- Upper cover of the camera pod on a robot's hand. People push the arm about by it.
- Origin: hand's axis at the tool face; x points to the camera, z up the arm.
- Hand: a cylinder of radius 45.
- Wrist over the hand: also a cylinder of radius 45, but lying across, with its axis at z 113.2, from 55 mm beside the hand's axis outward. The hand turns under it by up to 270° each way.
- Lower cover: meets this one at z 14, outline 58 × 70 with 27 mm corners, centred at x 75. Its rim has an inner rebate, 1.25 mm in from the outside and 1.5 deep.
- Two M3 studs, 6 mm long, point up from z 51, at x 75, y ±20. They are the ends of loose hexagon standoffs, which are screwed into this cover first and then held from under the bracket.
- Bracket between hand and camera: 37.5 wide, up to z 34 at the hand. From z 14 to 19 it goes on into the pod as a plate, which widens there to 61 in fillets of 7 mm.
- Leads enter from the hand at z 43 through a 13 mm hole.
- Two key switches, one on each side at z 35: faces 30 × 13 with round ends, bodies 25.7 × 8.7 behind.
- One 8 mm push button on top.
- Dusty shop; 1,000 a year.

It is a hollow, rounded shell with several openings, handled every day. Painted ABS, moulded with a 2.5 mm wall, gives all of that in one piece.

The crown is rounded by 21 mm for the palm, and the sides lean 1.5° for draft. A neck 44 mm wide and up to z 54 reaches the hand. It leaves 39 mm inside at its foot and 38 at the bracket's top, and room over it for the leads. Left sharp, the two inner corners between neck and pod would stand 0.1 mm in the bracket's fillets at z 19. Up to z 20 they are therefore rounded by 5 mm, which leaves 0.4 mm.

The neck's end is cut to the hand's curve, opening slightly upward so that the mould releases. This leaves a gap of 0.1 mm at the foot and 0.6 at the top, and up to 0.75 mm is open below on each side of the bracket. All of these must be filled with liquid gasket at assembly, to keep the dust out.

A lip 1.4 mm deep drops into the lower cover's rebate with 0.1 mm play, so the halves can't shift sideways. Two bosses come down to z 51 and are tapped M3 for the studs, so no screw shows from above.

Behind each key switch the wall is thickened to a flat seat. The recess is 30.4 × 13.4 with a 26 × 9 window, and each needs a slide in the mould. The button has an 8.2 mm hole in the top.

One danger remains. As the hand turns, the crown passes 4 mm under the wrist, and the button 2 mm, which can crush the fingers of someone who holds the cover. A lower crown can't cure this, as the key switches alone reach z 50. The arm's safety control must therefore limit the hand's turn to 90° each way from where the camera points away from the wrist.

CAD program (build123d, mm):

```python
"""Pod hood."""

from collections import namedtuple
from dataclasses import dataclass
from build123d import *

PITCH = {2: 0.4, 3: 0.5, 4: 0.7, 6: 1, 8: 1, 10: 1.5, 12: 1, 16: 1.5}  # M8, M12 and M16 are the fine threads of sockets and glands
HOOP_T = 1.5
LIP = 1.5
BOARD_T = 1.6
LANE, SWEEP = 2.6, 2  # trunk and camera line lie this far to each side of a tube's axis, and this far back before they bend out of it
CAMERA_PLUG = (15, 5, 7)
STRAP_BACK = 3.1


@dataclass(eq=False)
class Joint:
    """One size of joint module. Its origin is where the port's axis crosses its own; z runs to the cap and x into the port. Round sizes are radii."""

    name: str
    r: float
    top: float
    offset: float  # to the axis of the housing that its output carries
    neck: float  # where the port's hoop begins
    hoop: float
    port: float
    blend: float
    band_low: tuple  # heights opposite the port and at the port
    band_high: tuple
    crown: float  # radius of the cap's edge
    socket: float
    m: int  # thread of the main screws
    rim_screws: int
    plate: float
    gear_flange: float
    gear_flange_t: float
    gear_bolts: float
    gear_body: float
    gear_depth: float
    gear_out: float
    gear_length: float
    gear_bore: float
    gear_shaft: float
    output: float
    output_bolts: float
    input: float
    input_bolts: float
    stator: float
    stack: float
    coil: float
    air_gap: float
    rotor_bore: float
    carrier: float
    journal: float
    bearing: float
    web: float
    brake: float  # added to the radii of the brake
    tube: float  # at its turned ends
    tube_stock: float
    tube_bearing: float
    board_post: float
    cap_post: int  # length of the cap's standoffs
    plate_post: int  # length of the cable plate's standoffs
    cap_screws: tuple
    lead_out: int  # where the motor's leads leave
    trunk: float  # diameter of the cable for power, bus and stop lines
    plug: tuple  # its connector, which passes through the cable tube: mated length, width, height
    wire: float  # diameter of a motor lead
    slip: float  # N m at which the ratchet slips

    def __post_init__(s):
        s.face = s.neck + s.hoop
        s.hoop_seat = s.port - HOOP_T + 0.5
        s.mate = s.face - s.offset
        s.skirt = s.mate + 0.5
        s.out_z = s.mate - s.hoop + s.plate
        s.seat = s.out_z + s.gear_out
        s.ring = (s.seat + 3, s.seat + 9.3)
        s.in_z = s.out_z - 1 + s.gear_length
        s.stack_z = s.in_z + 3
        s.ceiling = s.stack_z + s.stack + s.coil + 1
        s.deck = s.ceiling + 4
        s.shaft_end = s.deck + 12
        s.tube_bearing_z = s.shaft_end - 1.5 - TUBE_BEARING_W
        s.tube_bore = s.tube - 1.05
        s.encoder_z = s.deck + 19
        s.board_z = s.deck + DISC_T + BOARD_POST + BOARD_SHIM
        s.board_top = s.board_z + BOARD_T
        s.post = s.carrier + 3.5  # the cap's standoffs: the corners of their nuts pass the carrier by 0.3
        s.cap_seat = s.deck + DISC_T + s.cap_post
        s.boss = BOSS_R + s.brake
        s.guide = (s.stator - 1.2 + s.carrier) / 2  # the guide pins stand in the middle of the carrier's wall
        s.axle = s.guide + AXLE_BACK
        s.lining = s.journal + LINING_W
        s.clamp = round(1000 * s.slip / (LINING_FRICTION * (s.journal + s.lining)))  # newtons on the two linings
        s.drop = s.carrier + 4  # where the cables pass the motor
        s.bend = round(3.1 * s.trunk)
        s.camera_y = LANE - (s.plug[1] + CAMERA_PLUG[1]) / 2 - 1.1
        s.trunk_z = s.board_top + s.plate_post - s.trunk / 2
        s.ties = (SWEEP - s.bend - 1, s.tube + 1.7 + s.plug[0] + STRAP_BACK)  # x of the ties on the trunks from the tube and from the port
        s.brow = max(s.drop - s.bend, s.ties[1] - 0.9)  # where the cables turn down off the board


DISC_T = 1.52
BOSS_R = 23.5
LINING_W = 4
LINING_FRICTION = 0.4
AXLE_BACK = 5.1
TUBE_BEARING_W = 4
BOARD_POST, BOARD_SHIM = 20, 0.5  # shims of 0.1 to 1 set the readers 0.5 over the motor's ring; the tube's end puts the output's ring level with it
SMALL = Joint("Small", r=45, top=60, offset=106, neck=48, hoop=7, port=44, blend=10, band_low=(0, 47), band_high=(14, 50), crown=4,
              cap_screws=(60, 180, 300),
              socket=39.5, m=3, rim_screws=8, plate=4,
              gear_flange=42, gear_flange_t=7, gear_bolts=37, gear_body=32, gear_depth=28.5, gear_out=20, gear_length=56.5, gear_bore=9.5, gear_shaft=12,  # size 17
              output=27, output_bolts=20, input=16, input_bolts=12.75,
              stator=30, stack=10, coil=4.5, air_gap=21.5, rotor_bore=16.5,
              carrier=34, journal=15, bearing=21, web=2, brake=0, tube=7.5, tube_stock=15.875 / 2, tube_bearing=10.5, slip=0.45,
              board_post=37.5, cap_post=28, plate_post=5, lead_out=230, trunk=4.2, plug=(15, 10.2, 5.2), wire=1.6)
HAND_FOOT = 14
HAND_BORE = 32
BRACKET_WEB = 2
CAMERA_X = 75
POD = (58, 70)
POD_CORNER = 27
POD_CROWN = 21
POD_TOP = 64
POD_WALL = 2.5
POD_NECK_W = 44
POD_NECK_TOP = 54
POD_POST_Y = 20
POD_POSTS = (35, 60)
KEYS, KEYS_Z, KEYS_Y = (30, 13), 35, 32.5
CUT = Mode.SUBTRACT
Holes = namedtuple("Holes", "label kind d depth places blind pointed", defaults=[False, True])  # kind: drill, flat, tap, ream or sink; z of a place points out of the work; pointed: ends in the drill's cone


def radial(r, z, angles):
    """Places on a circle that look outward."""
    return [Rot(0, 0, a) * Pos(r, 0, z) * Rot(0, 90, 0) for a in angles]


def turned(points, mode=Mode.ADD, at=Location(), rounds=()):
    """Revolves an outline of (radius, z) about the z of a place; rounds: (corner's number, radius)."""
    with BuildSketch(Plane(at * Plane.XZ.location)) as outline:
        with BuildLine():
            Polyline(*points, close=True)
        make_face()
        for corner, radius in rounds:
            fillet(outline.vertices().sort_by_distance((*points[corner], 0))[0], radius)
    return revolve(outline.sketch, at.z_axis, mode=mode)


def sleeve(inner, outer, z0, z1, mode=Mode.ADD, at=Location()):
    return turned([(inner, z0), (outer, z0), (outer, z1), (inner, z1)], mode, at)


def pilot(h):
    """Diameter and full depth of the drill that goes first."""
    if h.kind == "tap":
        return round(h.d - PITCH[h.d], 1), h.depth + (3 if h.pointed else 1.5) * PITCH[h.d]
    if h.kind == "ream":
        return round(h.d - (0.2 if h.d < 13 else 0.5), 1), h.depth + 1
    return h.d, h.depth


def drilled(patterns):
    for h in patterns:
        first, deep = pilot(h)
        outline = [(0, 0), (h.d / 2, 0), (h.d / 2, -h.depth), (0, -h.depth)]
        if h.blind:
            outline[3:] = [(first / 2, -h.depth), (first / 2, -deep)] * (deep > h.depth) + [(0, -deep - 0.3 * first * h.pointed)]
        if h.kind == "sink":
            outline[:2] = [(0, 0.1), (h.d + 0.2, 0.1), (h.d / 2, -h.d / 2 - 0.1)]
        tool = turned(outline, Mode.PRIVATE)
        with Locations(*h.places):
            add(tool, mode=CUT)


POD_POSTS_AT = [Pos(CAMERA_X, y, 0) for y in (POD_POST_Y, -POD_POST_Y)]
KEY_PLACES = [Pos(CAMERA_X, 0, 0) * p for p in radial(KEYS_Y, KEYS_Z, (90, 270))]
HOOD_POST_Z = HAND_FOOT + BRACKET_WEB + POD_POSTS[0]
HOOD_HOLES = [Holes("standoffs", "tap", 3, 7, [at * Pos(0, 0, HOOD_POST_Z) * Rot(180, 0, 0) for at in POD_POSTS_AT], True)]


def pod_plan(inset, z=HAND_FOOT):
    with BuildSketch(Plane.XY.offset(z)) as plan:
        with Locations((CAMERA_X, 0)):
            RectangleRounded(POD[0] - 2 * inset, POD[1] - 2 * inset, POD_CORNER - inset)
    return plan.sketch


def hood_form(inset):
    """The upper half of the camera pod as a solid, with the neck that reaches to the hand."""
    with BuildPart() as part:
        extrude(pod_plan(inset), POD_TOP - HAND_FOOT - inset, taper=1.5)
        fillet(part.faces().sort_by(Axis.Z)[-1].edges(), POD_CROWN - inset)
        with BuildSketch(Plane.YZ.offset(HAND_BORE - inset)) as neck:
            with Locations((0, HAND_FOOT)):
                Trapezoid(POD_NECK_W - 2 * inset, POD_NECK_TOP - HAND_FOOT - inset, 88.5, align=(Align.CENTER, Align.MIN))
            fillet(neck.vertices().group_by(Axis.Y)[-1], 10 - inset)
        extrude(amount=CAMERA_X - HAND_BORE)
    return part.part


def saddle():
    return [(0, HAND_FOOT - 5), (SMALL.r + 0.05, HAND_FOOT - 5), (SMALL.r + 0.7, POD_TOP), (0, POD_TOP)]


def key_pocket(place, out):
    """The recess and window of a two-key switch."""
    with BuildPart() as part:
        with BuildSketch(Plane(place)):
            SlotOverall(KEYS[0] + 0.4, KEYS[1] + 0.4)
        extrude(amount=out)
        with BuildSketch(Plane(place)):
            SlotOverall(KEYS[0] - 4, KEYS[1] - 4)
        extrude(amount=-2.6)
    return part.part


def hood_room():
    with BuildPart() as part:
        add(hood_form(POD_WALL))
        with BuildSketch(Plane.XY.offset(HAND_FOOT)) as foot:  # rounds the corners between neck and pod, which the bracket's fillets pass
            add(pod_plan(POD_WALL + 0.3, 0))
            Rectangle(CAMERA_X, POD_NECK_W - 2 * POD_WALL - 0.6, align=(Align.MIN, Align.CENTER))
            fillet(foot.vertices().filter_by_position(Axis.X, SMALL.r, CAMERA_X - 15), 5)
        extrude(amount=6)
        for side in (1, -1):
            with BuildSketch(Plane.XY.offset(HAND_FOOT)):
                with Locations((CAMERA_X, side * (KEYS_Y + 3.5))):
                    Rectangle(KEYS[1] + 10, 10)
            extrude(amount=POD_TOP, taper=-1, mode=CUT)
        for at in POD_POSTS_AT:
            turned([(1.1, HOOD_POST_Z), (3.1, HOOD_POST_Z), (3.4, POD_TOP), (0, POD_TOP), (0, HOOD_POST_Z + 8.3), (1, HOOD_POST_Z + 8.3)], CUT, at)
    return part.part


def hood_moulding():
    with BuildPart() as part:
        add(hood_form(0))
        add(hood_room(), mode=CUT)
        with BuildSketch(Plane.XY.offset(HAND_FOOT)):
            add(pod_plan(1.35, 0))
            add(pod_plan(POD_WALL, 0), mode=CUT)
            Rectangle(2 * CAMERA_X, POD_NECK_W, mode=CUT)
        extrude(amount=0.1 - LIP)
        turned(saddle(), CUT)
        for place in KEY_PLACES:
            add(key_pocket(place, 5), mode=CUT)
        sleeve(0, 4.1, POD_TOP - POD_WALL, POD_TOP, CUT, Pos(CAMERA_X, 0, 0))
    return part.part


with BuildPart() as part:
    add(hood_moulding())
    drilled(HOOD_HOLES)

result = part.part
```
